Please design the closure for the top of our track's end-stop posts. Each post is an upright steel box section, 100 mm square outside with a 5 mm wall, a 10 mm outside corner radius and a 5 mm inside one. Its open end is 315 mm above the floor, and nothing stands above it. The closure must keep wash water and grit out of the post for good, and somebody will put a boot on it. It carries none of the buffer load. The posts stand in a damp, gritty plant and are painted after all welding is done. There are four posts to a set, so we need 160 a year.

The closure has to be watertight and permanent, so I weld it on all round. That calls for the same S235 as the post, and a flat blank from the laser needs no tool.

The size follows from the weld. A cap of 100 mm would lie flush with the post and leave no corner to fill. At 95 mm square its edge runs along the middle of the 5 mm wall. Half the wall supports the cap, and the other 2.5 mm is a ledge for a fillet weld. The corner radius is 7.5 mm, midway between the post's inside and outside radii, so the ledge keeps its width round the corners.

The plate is 3 mm thick, close to the width of the ledge, so one small fillet fills the step. It has no holes, and the paint goes on after welding.

CAD program (CadQuery, mm):

```python
"""Post cap."""

import cadquery as cq

STOP_POST = 100
STOP_WALL = 5
TUBE_CAP_T = 3

width = STOP_POST
height = STOP_POST
wall = STOP_WALL

result = (
    cq.Workplane("XY")
    .rect(width - wall, height - wall)
    .extrude(TUBE_CAP_T)
    .edges("|Z")
    .fillet(1.5 * wall)
)
```
